A 13 kg drone lands on four tubular legs, on tarmac, gravel and van floors. Each leg needs a foot that protects the tube's end and doesn't slip.

- The leg is a carbon fibre tube, 20 mm outside and 17 mm inside, cut square. It leans 19° from the vertical.
- The centre of its cut end must be 11.8 mm above the floor.
- A foot carries 32 N at rest and about 130 N in a hard landing.
- It must stay on when the drone is dragged sideways.
- It lives outdoors, in sun and ozone.
- We need 240 a year.

Sun and ozone point to EPDM, and 240 a year justify a simple press mould. The foot is a body of revolution with a blind bore. Its grooves run round it, so the mould's halves part on a plane through the axis, and a core forms the bore and draws out upward.

The bore is 20.1 mm wide and 40 mm deep, twice the tube's diameter. That gives a long bonded grip against sideways drag. A small chamfer at its mouth leads the tube in.

Below the tube lies a solid sole of 8 mm. Since the leg leans, the foot stands on the rim of its 26 mm sole. The rim is 13 × sin 19° = 4.2 mm lower than the sole's centre, and 8 × cos 19° = 7.6 mm of rubber lie above that, which makes the 11.8 mm asked for.

The body swells to 39 mm, which puts 9.5 mm of rubber round the tube from 7 mm above its end. Three grooves, 2.5 mm deep, leave 7 mm there.

The model, in CadQuery:

```python
"""Foot. z = 0 is the sole's face, and z runs up the leg, 19 degrees from the vertical."""

import cadquery as cq

BOND = 0.1  # play on the diameter of a bonded tube
LEG_D = 20
FOOT = [(13, 0), (15, 2), (19.5, 15), (19.5, 32), (14.5, 46), (13, 48)]  # radius, height
FOOT_GROOVES, FOOT_SOLE = (15, 23.5, 32), 8


def turn(*points):
    """Revolves a half section (radius, z) about z."""
    return cq.Workplane("XZ").polyline(points).close().revolve(360, (0, 0), (0, 1))


bore = (LEG_D + BOND) / 2
top = FOOT[-1][1]
lead_in = 0.8  # chamfer at the mouth of the bore

foot = turn(
    (0, 0),
    *FOOT,
    (bore + lead_in, top),
    (bore, top - lead_in),
    (bore, FOOT_SOLE),
    (0, FOOT_SOLE),
)
for z in FOOT_GROOVES:
    foot = foot.cut(turn((17, z - 0.7), (21, z - 1.6), (21, z + 1.6), (17, z + 0.7)))

result = foot
```
